Please design the rear end shield of a joint motor. Distances run rearward from the back face of the motor housing, which is 69.4 mm across with a 56.05 mm bore. In that bore the stator's end winding, 52.8 mm across with a 0.7 mm bevel on its rim, ends 0.5 mm short of the face.

It holds a ring-shaped brake, 52 mm outside, 25 mm inside, from 0.3 to 7.8 mm, with three M2 threads in its back on a 30 mm circle. The brake's torque is 0.9 N m. Inside the brake sits the shaft's rear bearing, 21 mm across, from 3.7 to 7.7 mm. Its outer ring must slide, with a wave spring (19.3 to 20.8 mm across) behind it in 0.6 mm. An encoder hub of 16.6 mm turns in the middle.

Nine M3 cap screws on a 62 mm circle come from behind and clamp the whole joint. Four wires and a plug 4.2 mm wide leave at 23 mm radius. A circuit board starts at 12.3 mm and must shed heat into this part through a 9 mm pad. We build 400 a year.

Brake and bearing overlap along the axis, which keeps the joint short. So the shield is a shallow cup with a ring pocket, 52.4 mm outside and 24.2 mm inside, round a boss for the bearing. It is turned from 7075-T6, and only the slot for the wires is milled. Aluminium also spreads the board's heat.

The bearing's seat is 21.01 mm, so the outer ring slides. It is 4.6 mm deep for bearing and spring, and a ledge with a 19.2 mm opening carries the spring and clears the encoder hub. The boss wall is 1.6 mm.

The floor is 1.5 mm thick. Three holes in it let M2 studs hold the brake. Its torque puts only 0.9 / (3 × 0.015) = 20 N on each. A slot of 11 × 4.6 mm passes the plug and the wires.

A 56.04 mm spigot centres the shield in the motor housing. It reaches 1 mm in, where a sharp inner edge would touch the bevel of the end winding, with no gap: a winding slightly over size would hold the shield off its face. So that inner edge has a 0.8 mm bevel at 45°, which leaves 0.8 / √2 = 0.57 mm between the two bevels. The screw heads sit in a step, 1 mm below the rear face.

The model, in FreeCAD:

```python
"""Large brake housing. Rear end shield: the brake lies in a ring pocket round the boss of the rear bearing.

z = 0 is the seam between the joint's two links; the motor housing's back face lies at z = -59.3, and rearward is -z.
"""

import math
import FreeCAD as App
import Part
from FreeCAD import Vector

EDGE = 0.3  # lead-in on seats and spigots
CENTRED = 0.01  # play on the diameter of the spigot, and of the bearing in its seat
CLEAR = {2: 2.4, 2.5: 2.9, 3: 3.4, 4: 4.5, 5: 5.5, 6: 6.6}
CAP_HEAD = {2: 3.8, 2.5: 4.5, 3: 5.5, 4: 7, 5: 8.5, 6: 10}


def polar(radius, angle):
    return radius * math.cos(math.radians(angle)), radius * math.sin(math.radians(angle))


def on_circle(diameter, count, start=0, z=0):
    """Places on a bolt circle."""
    return [Vector(*polar(diameter / 2, start + k * 360 / count), z) for k in range(count)]


def outline(points):
    """A face through points of (radius, z); a third number breaks that corner by so much."""
    path = []
    for before, (x, z, *broken), after in zip([points[-1], *points], points, [*points[1:], points[0]]):
        here = Vector(x, 0, z)
        if broken:
            for other in (before, after):
                path.append(here + (Vector(other[0], 0, other[1]) - here).normalize() * broken[0])
        else:
            path.append(here)
    return Part.Face(Part.makePolygon(path + [path[0]]))


def turn(points):
    """Revolves an outline of (radius, z) about z."""
    return outline(points).revolve(Vector(0, 0, 0), Vector(0, 0, 1), 360)


def drill(places, diameter, depth):
    """Cylinders that rise from these places."""
    return [Part.makeCylinder(diameter / 2, depth, place) for place in places]


TIE = 3  # tie screws of grade 12.9 hold the stack together, and the circular spline against the peak torque
TIE_ANGLE = 0
TIE_STEP = 4
REAR_BEARING = (15, 21, 4)  # 6702: its outer ring slides, and a wave spring loads the pair
SPRING_ROOM = 0.6
MOTOR_WALL = 1.2
WINDING = 2.8
WINDING_GAP = 0.5
SPIGOT_BEVEL = 0.8  # on the spigot's inner edge, which clears the bevel of the end winding
BRAKE_BORE = 25
BRAKE_PLATE = 1.5
LEAD_SLOT = (11, 4.6)
PILLAR, PILLAR_CIRCLE, PILLAR_ANGLE = 2, 30, 60

d = 70  # diameter of the module and of the circular spline
bearing_back = -9.5
spline = (28, 7.5, 62, 50.8)  # circular spline: from the flexspline's boss to its back, width, bolt circle, pitch diameter
motor = (56, 39, 28, 15, 0.75)  # outside, stator bore, rotor bore, stack, rated torque
brake = (52, 7.5, 0.9)  # outside, thickness, torque
ties = (9, 60)  # count, length

spline_back = bearing_back - spline[0]
wall_back = spline_back + 1 - MOTOR_WALL
stack_front = wall_back - WINDING - WINDING_GAP
stack_back = stack_front - motor[3]
motor_back = stack_back - WINDING - WINDING_GAP
brake_back = motor_back - 0.3 - brake[1]
back = brake_back - BRAKE_PLATE
lead_at = brake[0] / 2 - 3
rear_bearing = back + 1 + SPRING_ROOM
body = d - 0.6  # behind its seat the module is slimmer

spigot, seat, boss = (motor[0] + 0.05 - CENTRED) / 2, (REAR_BEARING[1] + CENTRED) / 2, rear_bearing + REAR_BEARING[2]
step, neck = back + TIE_STEP, (spline[2] - CAP_HEAD[TIE]) / 2 - 0.35

housing = turn([
    (brake[0] / 2 + 0.2, motor_back + 1, SPIGOT_BEVEL),
    (spigot, motor_back + 1, EDGE),
    (spigot, motor_back),
    (body / 2, motor_back, EDGE),
    (body / 2, step, 0.1),
    (neck, step),
    (neck, back, EDGE),
    (seat - 0.9, back),
    (seat - 0.9, back + 1),
    (seat, back + 1),
    (seat, boss, EDGE),
    (BRAKE_BORE / 2 - 0.4, boss),
    (BRAKE_BORE / 2 - 0.4, brake_back),
    (brake[0] / 2 + 0.2, brake_back),
])

tie_holes = drill(on_circle(spline[2], ties[0], TIE_ANGLE, back), CLEAR[TIE], motor_back - back)
pillar_holes = drill(on_circle(PILLAR_CIRCLE, 3, PILLAR_ANGLE, back), CLEAR[PILLAR], BRAKE_PLATE)

r = LEAD_SLOT[1] / 2
h = LEAD_SLOT[0] / 2 - r
a, b = Vector(lead_at + r, -h, back), Vector(lead_at + r, h, back)
c, e = Vector(lead_at - r, h, back), Vector(lead_at - r, -h, back)
slot = Part.Wire([
    Part.LineSegment(a, b).toShape(),
    Part.Arc(b, Vector(lead_at, h + r, back), c).toShape(),
    Part.LineSegment(c, e).toShape(),
    Part.Arc(e, Vector(lead_at, -h - r, back), a).toShape(),
])
lead_slot = Part.Face(slot).extrude(Vector(0, 0, BRAKE_PLATE))

result = housing.cut(tie_holes + pillar_holes + [lead_slot])
Part.show(result)
```
